The connection box at the foot of a robot holds its plugs and a circuit board. It opens at the top, and this lid closes it.

Positions are from the box's centre.

- The box's flange is 336 by 396 mm with 40 mm corner radii; its gasket leaves 300 by 360 open.
- Eight M5 threads in the flange: (±100, ±190) and (±160, ±100).
- A 1 mm rubber gasket lies on the flange.
- A fitter may lean on the lid's middle with 300 N. It may sink 1 mm at most, as cables lie close under it.
- Weld dust and oil mist must stay out.
- It comes off for each change of cables.
- 500 a year.

The flange is flat, so a flat sheet can seal on it if its screws are close enough and its gasket is soft enough. I laser cut the lid from S235, outline and holes in one pass, and it needs no tool of its own.

Leaning sets the thickness. The lid rests on a washer at each screw, and for a plate supported round their 320 by 380 mm the middle sinks 0.148 × 300 × 320² / (206,000 × t³). At 3 mm that is 0.8 mm; at 2 mm it would be 2.8. So it is 3 mm thick, and no ribs or folds are needed.

The outline matches the flange, with the same 40 mm corners, so no edge sticks out to catch a sleeve. The twelve holes are 5.5 mm, which gives each M5 screw 0.25 mm of play all round. That is enough, as the threads are drilled by machine and don't share the casting's wider tolerance.

Eight screws would leave gaps of 200 mm. The sheet's stiffness has to press the gasket between screws, and over 200 mm of solid rubber it can't. I take the sheet's edge as a strip 40 mm wide, with a second moment of 40 × 3³ / 12 = 90 mm⁴. It lies on 18 mm of rubber, 1 mm thick and of about 5 N/mm², which would resist with 5 × 18 / 1 = 90 N/mm² if it could bulge freely. A screw would then press the gasket for 2.36 × (4 × 206,000 × 90 / 90)^¼ = 71 mm to each side, and the middle 58 mm of each long gap would lie loose. But rubber so wide and thin, gripped between two faces, can hardly bulge and is up to 60 times as stiff. At 5,400 N/mm² a screw reaches only 26 mm, and 148 mm of the gap would lie loose.

So eight screws on solid rubber wouldn't keep dust and mist out. The lid has four more holes, at (0, ±190) and (±160, 0), and I ask the box's designer for four more M5 threads in the flange to match. The longest gaps are then those round the corners, 136 mm along the gasket, so a screw has to reach 68 mm.

Solid rubber doesn't allow that. So I ask the gasket's designer for soft closed-cell NBR foam, 2 mm thick, with twelve 11 mm holes. In each lies a 1 mm washer round the screw, which stops the squeeze at half. Foam of about 0.25 N/mm² resists with 0.25 × 18 / 2 = 2.25 N/mm², and a screw then reaches 2.36 × (4 × 206,000 × 90 / 2.25)^¼ = 179 mm. The middles of the gaps are still the place to check for dust.

The part in CadQuery (millimetres):

```python
"""Box lid."""

import cadquery as cq

CLEARANCE = {3: 3.4, 4: 4.5, 5: 5.5, 6: 6.6, 8: 9, 10: 11, 12: 13.5, 16: 17.5, 20: 22, 24: 25}
BOX = (300, 360, 170)
BOX_CORNER = 22
BOX_LIP = 18
SHEET = 3


def square_bolts(x, y=None):
    return [(a * x / 2, b * (y or x) / 2) for a in (-1, 1) for b in (-1, 1)]


LID = BOX[0] + 2 * BOX_LIP, BOX[1] + 2 * BOX_LIP
LID_BOLTS = square_bolts(200, LID[1] - 16) + square_bolts(LID[0] - 16, 200)
LID_BOLTS += [p for s in (-1, 1) for p in ((0, s * (LID[1] - 16) / 2), (s * (LID[0] - 16) / 2, 0))]  # halve the 200 mm gaps


lid = (
    cq.Workplane("XY")
    .box(LID[0], LID[1], SHEET, centered=(True, True, False))
    .edges("|Z")
    .fillet(BOX_CORNER + BOX_LIP)
    .faces(">Z")
    .workplane(origin=(0, 0, SHEET))
    .pushPoints(LID_BOLTS)
    .hole(CLEARANCE[5])
)

result = lid
```
